Eight pivots in each patient-lifting chair carry the ends of its balance rods, so we need 1,600 a year.

Measure from the flat aluminium face that the pivot stands on. The face has a 16 mm seat, 4 mm deep, with an M8 thread below it. The rod is 15 mm thick and starts 4.5 mm above the face. Its bush has a 14 mm bore and is 11 mm long, with a 1 mm flange toward the face. Beyond the rod a flat steel strip with an 8.2 mm hole lies on the pivot's end, and an M8 x 40 screw clamps strip and pivot down together. The rod must keep 0.4 mm of end play.

Worst load: 6.6 kN from the rod, square to the axis, when someone leans on the front of an armrest. The rod swings 73 degrees, slowly. Indoors, wiped down.

The rod's bush pushes about 10 mm above the face, so the pivot bends as well as shears. It must also be hollow for the M8 screw. At the foot of the journal the bending is 6,600 x 6.5 mm = 43 N m. On a 13.95 mm journal with an 8.4 mm bore that gives about 185 MPa, even without help from the strip. Aluminium 6061 would have little reserve; 42CrMo4 has plenty.

All its surfaces lie round one axis, so it is turned from bar. A 15.98 mm spigot, 3.8 mm long, locates it in the seat without touching the bottom. A collar, 24 mm across and 3.5 mm high, spreads the clamping force on the aluminium and sets the height of the bush's flange.

The journal is 16.4 mm long: 15 for the rod, 1 for the flange and 0.4 of play. The strip clamps on the journal's end, so tightening the screw never pinches the rod.

CAD program (CadQuery, mm):

```python
"""Link stud."""

import cadquery as cq

LEAD_IN = 0.4
RUNNING = 0.05  # comes off every journal
END_PLAY = 0.4  # of every pivot; it outlasts the tolerance of rolled plate

FRAME_X = 241
FRAME_T = 24
FRAME_OUT = FRAME_X + FRAME_T / 2
ROD_X = 265
ROD_T = 15
STUD_COLLAR = 24
STUD_SEAT = 4
JOURNAL = 14
BUSH_D = 16
BUSH_FLANGE = 1

LINK_COLLAR = ROD_X - ROD_T / 2 - BUSH_FLANGE - FRAME_OUT
spigot_d = BUSH_D
spigot_l = STUD_SEAT - 0.2
body_d = STUD_COLLAR
body_l = LINK_COLLAR
journal_l = ROD_T + BUSH_FLANGE + END_PLAY

spigot, journal, end = spigot_d / 2 - 0.01, (JOURNAL - RUNNING) / 2, body_l + journal_l

result = (
    cq.Workplane("XZ")
    .polyline([
        (4.2, -spigot_l),
        (spigot - LEAD_IN, -spigot_l),
        (spigot, LEAD_IN - spigot_l),
        (spigot, 0),
        (body_d / 2, 0),
        (body_d / 2, body_l),
        (journal, body_l),
        (journal, end - LEAD_IN),
        (journal - LEAD_IN, end),
        (4.2, end),
    ])
    .close()
    .revolve(360, (0, 0, 0), (0, 1, 0))
)
```
